Floor of the welded chassis of a 200 kg driverless carrier; 300 a year. Datum: floor level, midway between the drive wheels; x sideways, y lengthwise, z up, mm.

- Skirts: inner faces at x ±274.5, bowed ends at y ±382 in the middle; M5 screws at y ±193, z 58 and 140. The tray backs them against knocks.
- Wheels: 160 × 50 at x ±230, z 80, moving 8.2 up and down; they leave sideways.
- Removable wheel gates: M6 at x ±252, y ±100 and ±120.
- Arm pivots at x ±208.5, y -188: M6 on 34 × 24, two 6 mm dowels 28 apart along y; 1.6 kN each.
- Guide rods: M8 at x ±170, y 95.
- Drivers: M3 on 116 × 18 about x ±195, y 172. Inertial sensor: M3 at y ±24.
- Upright plates 3 thick stand on it and need locating for welding.
- Also welded on top: the battery's box, 201 × 301 about y 203, and four posts 25 square at x ±146, y -68 and -174, vented through the floor.
- Castors: at x ±190, y ±296, each sweeping a radius of 67 at the tray's height.
- Underside above z 18; top at z 31.4. Dry, dusty floors.

The tray must locate most of what is welded or bolted to it, so I cut it from one 3.42 mm S235 sheet and fold up both sides. Slots 0.4 mm larger than the plates' tabs set them without a jig for each. The four low plates at y 112 and -82 have no tabs and must be set by a gauge.

The side walls stand to z 66 and rise to z 152 only at the four ears that take the skirt screws. Beside the wheels they are cut away for the gates. Each wheel well is open outward and 148 mm long. With the wheel at its lowest, at least 4 mm remains at each end.

Tongues 230 mm wide run to 1.5 mm from the skirts' ends and back them when something knocks the nose or tail. Two windows take out about 1.3 kg.

One dowel hole of each pivot is round and the other a slot, so the pair sets position and angle without fighting over pitch. The M3 holes are tapped straight into the sheet, which gives six threads. The tapped and reamed holes are finished after welding, when the sheet has stopped moving.

The part in FreeCAD (millimetres):

```python
"""Base tray. Its tongues back both skirts against a knock; each wheel well is open to the side."""

import math
import FreeCAD as App
import Part
from FreeCAD import Vector

LENGTH, WIDTH, HEIGHT = 775, 560, 300
SIDES = (1, -1)
SKIN = 1.52
FRAME = 3.04
TRAY = 3.42
PLATE = 6.35
ARM = 9.53
RELIEF = 2  # notch at the end of a flange
EDGE_BREAK = 0.3  # brushed on the cut edges that a hand meets
SMALL_RIM = 40  # holes with a shorter rim take a screw, nut, dowel or lead, or vent a post
CLEAR = {3: 3.4, 4: 4.5, 5: 5.5, 6: 6.6, 8: 9}  # clearance holes by thread
CLINCH = {4: (5.4, 7.9, 2), 6: (8.7, 11, 4)}  # clinch nuts: shank, body, height
WELD_NUT = {5: (7, 10, 4), 8: (10.5, 14, 6.5)}  # DIN 929: pilot, across flats, height
STRIP_T = 4
HALF = WIDTH / 2 - STRIP_T
INSIDE = HALF - SKIN
BOW = (LENGTH / 2 - STRIP_T, 1500)  # nose, radius
RAIL_X = 146
TRAY_Z, TRAY_HALF_L, TONGUE_HALF_W, TONGUE_GAP = 28, 222, 115, 1.5
TRAY_WINDOW_W, TRAY_WINDOWS = 150, ((203, 230), (-298, 106))  # under battery and scanner: y, length
KERB_Z = 66
EAR_Z = 152
EAR_W = 47
SKIRT_SCREWS = ((16, 100), (193, 58), (193, 140))  # y, z; the first goes into the wheel gate
WELL_X, WELL_HALF_L = (164, 259), 74  # the gearbox screws' heads swing down past its inner edge with 4.5 to spare
GATE_HALF_L = 130
GATE_SCREW_X = 252
GATE_SCREWS_Y = (100, 120)
STIFFENERS_Y = (112, -82)
MEMBER_Y = 28
MEMBER_TABS_X = (60, 210)
RIB_X = 106
RIB_TABS_Y = (100, 290)
CROSS_Y, CROSS_TABS_X = 208, (140, 235)
TAB_L = 20
TAB_PLAY = 0.4
POST = 25
VENT_HOLE = 4.5
TRACK = 460
WHEEL_W = 50
RIM_AT = 21
ARM_FACE_X = TRACK / 2 - WHEEL_W / 2 - RIM_AT
ARM_X = ARM_FACE_X - ARM / 2
PIVOT_Y = -188
SLEEVE_L = 68
CLEVIS_X = ARM_X + (SLEEVE_L - ARM) / 2  # the sleeve stands out toward the tyre, so that the wheels' load falls between its bushes
CLEVIS_SCREWS = (34, 24)
CLEVIS_DOWELS = 28
DOWEL_D = 6
ROD_X = 170
ROD_Y = 95
DRIVER_X = 195
DRIVER_Y = 172
DRIVER_HOLES = (116, 18)
IMU_HOLES = 48


def grid(x, y):
    return [(i * x / 2, j * y / 2) for i in SIDES for j in SIDES]


def block(x0, x1, y0, y1, z0, z1):
    return Part.makeBox(abs(x1 - x0), abs(y1 - y0), abs(z1 - z0), Vector(min(x0, x1), min(y0, y1), min(z0, z1)))


def rounded(box, way, radius):
    """The box with its edges along one way rounded."""
    return box.makeFillet(radius, [e for e in box.Edges if abs(e.tangentAt(e.FirstParameter).dot(way)) > 0.99])


def opening(x, y, width, length):
    """Cuts a rectangle through the floor, centred on x, y."""
    return block(x - width / 2, x + width / 2, y - length / 2, y + length / 2, TRAY_Z - 1, TRAY_Z + TRAY + 1)


def slot(x, y, width, length):
    """Cuts a slot along y through the floor."""
    r, h, z = width / 2, (length - width) / 2, TRAY_Z - 1
    a, b = Vector(x + r, y - h, z), Vector(x + r, y + h, z)
    c, d = Vector(x - r, y + h, z), Vector(x - r, y - h, z)
    rim = Part.Wire([
        Part.LineSegment(a, b).toShape(),
        Part.Arc(b, Vector(x, y + h + r, z), c).toShape(),
        Part.LineSegment(c, d).toShape(),
        Part.Arc(d, Vector(x, y - h - r, z), a).toShape(),
    ])
    return Part.Face(rim).extrude(Vector(0, 0, TRAY + 2))


def cut_edges(sheet):
    """The outline and the cut-outs of a sheet piece, on both of its sides, without its small holes."""
    # a cut face is a strip as wide as the sheet is thick, so its area is at most half of TRAY * rim
    sides = [face for face in sheet.Faces if face.Area > 0.6 * TRAY * face.OuterWire.Length]
    edges = [edge for face in sides for rim in face.Wires if rim.Length > SMALL_RIM for edge in rim.Edges]
    # bend lines lie between two sides
    return [edge for edge in edges if sum(edge.isSame(other) for other in edges) == 1]


def side_holes(places, diameter, reach=2 * PLATE):
    """Drills through both sides of the body at each (y, z)."""
    return [Part.makeCylinder(diameter / 2, reach + 1, Vector(s * (HALF + 1), y, z), Vector(-s, 0, 0)) for s in SIDES for y, z in places]


MEMBERS_Y = [PIVOT_Y + j * MEMBER_Y for j in SIDES]
MID_POSTS_Y = [STIFFENERS_Y[1] + (FRAME + POST) / 2, MEMBERS_Y[0] - (FRAME + POST) / 2]
MID_POSTS = [(s * RAIL_X, y) for s in SIDES for y in MID_POSTS_Y]
CLEVIS_BOLTS = [(s * CLEVIS_X + x, PIVOT_Y + y) for s in SIDES for x, y in grid(*CLEVIS_SCREWS)]
GATE_BOLTS = [(s * GATE_SCREW_X, j * y) for s in SIDES for j in SIDES for y in GATE_SCREWS_Y]
DOWELS = [(s * CLEVIS_X, PIVOT_Y + j * CLEVIS_DOWELS / 2) for s in SIDES for j in SIDES]
DRIVER_SCREWS = [(s * DRIVER_X + x, DRIVER_Y + y) for s in SIDES for x, y in grid(*DRIVER_HOLES)]
IMU_SCREWS = [(0, j * IMU_HOLES / 2) for j in SIDES]

ear, gap, edge = TRAY_HALF_L - EAR_W, GATE_HALF_L + RELIEF, INSIDE - 2 * TRAY - RELIEF
X, Y, Z = Vector(1, 0, 0), Vector(0, 1, 0), Vector(0, 0, 1)

# bent sheet, each inside radius is its thickness
outer = rounded(block(-INSIDE, INSIDE, -TRAY_HALF_L, TRAY_HALF_L, TRAY_Z, HEIGHT), Y, 2 * TRAY)
inner = rounded(block(-INSIDE + TRAY, INSIDE - TRAY, -LENGTH, LENGTH, TRAY_Z + TRAY, HEIGHT), Y, TRAY)
tray = outer.cut(inner).cut(block(-WIDTH, WIDTH, -LENGTH, LENGTH, EAR_Z, 2 * HEIGHT))
tray = tray.cut(rounded(block(-WIDTH, WIDTH, -ear, ear, KERB_Z, HEIGHT), X, 6))  # leaves the ears for the skirts
tray = tray.cut([block(s * edge, s * WIDTH, -gap, gap, 0, HEIGHT) for s in SIDES])  # room for the wheel gates

# tongues, their ends follow the bow
nose, bow = [size - SKIN - TONGUE_GAP for size in BOW]
tongue_y = nose - bow + math.sqrt(bow ** 2 - TONGUE_HALF_W ** 2)
a, b = Vector(TONGUE_HALF_W, -tongue_y, TRAY_Z), Vector(TONGUE_HALF_W, tongue_y, TRAY_Z)
c, d = Vector(-TONGUE_HALF_W, tongue_y, TRAY_Z), Vector(-TONGUE_HALF_W, -tongue_y, TRAY_Z)
rim = Part.Wire([
    Part.LineSegment(a, b).toShape(),
    Part.Arc(b, Vector(0, nose, TRAY_Z), c).toShape(),
    Part.LineSegment(c, d).toShape(),
    Part.Arc(d, Vector(0, -nose, TRAY_Z), a).toShape(),
])
tray = tray.fuse(Part.Face(rim).extrude(Vector(0, 0, TRAY))).removeSplitter()

cuts = [rounded(opening(s * HALF, 0, 2 * (HALF - WELL_X[0]), 2 * WELL_HALF_L), Z, 8) for s in SIDES]  # wheel wells
cuts += [rounded(opening(0, y, TRAY_WINDOW_W, length), Z, 20) for y, length in TRAY_WINDOWS]
cuts += [opening(x, y, FRAME + TAB_PLAY, TAB_L + TAB_PLAY) for tab_y in RIB_TABS_Y for x, y in grid(2 * RIB_X + FRAME, 2 * tab_y)]
tabs = [(x, CROSS_Y + FRAME / 2) for x in CROSS_TABS_X] + [(x, y) for x in MEMBER_TABS_X for y in MEMBERS_Y]
cuts += [opening(s * x, y, TAB_L + TAB_PLAY, FRAME + TAB_PLAY) for s in SIDES for x, y in tabs]
cuts += [slot(x, y, DOWEL_D + 0.2, DOWEL_D + 2) for x, y in DOWELS[1::2]]  # each clevis's second dowel stands in a slot
for places, diameter in (
    (GATE_BOLTS, CLINCH[6][0]),
    (CLEVIS_BOLTS, CLEAR[6]),
    (DOWELS[::2], DOWEL_D + 0.03),
    (DRIVER_SCREWS + IMU_SCREWS, 3),
    (MID_POSTS, VENT_HOLE),
    ([(s * ROD_X, ROD_Y) for s in SIDES], CLEAR[8]),
):
    cuts += [Part.makeCylinder(diameter / 2, TRAY + 2, Vector(x, y, TRAY_Z - 1)) for x, y in places]
cuts += side_holes([(j * y, z) for j in SIDES for y, z in SKIRT_SCREWS[1:]], WELD_NUT[5][0])
tray = tray.cut(cuts).removeSplitter()

bottom = min(tray.Faces, key=lambda face: face.CenterOfMass.z)
centres = [Vector(x, y, TRAY_Z) for x, y in DRIVER_SCREWS + IMU_SCREWS + DOWELS + MID_POSTS]
mouths = [rim for rim in bottom.Wires if any(rim.BoundBox.Center.distanceToPoint(p) < 1 for p in centres)]  # open from below
tray = tray.makeChamfer(EDGE_BREAK, cut_edges(tray) + [e for mouth in mouths for e in mouth.Edges])

result = tray
Part.show(result)
```
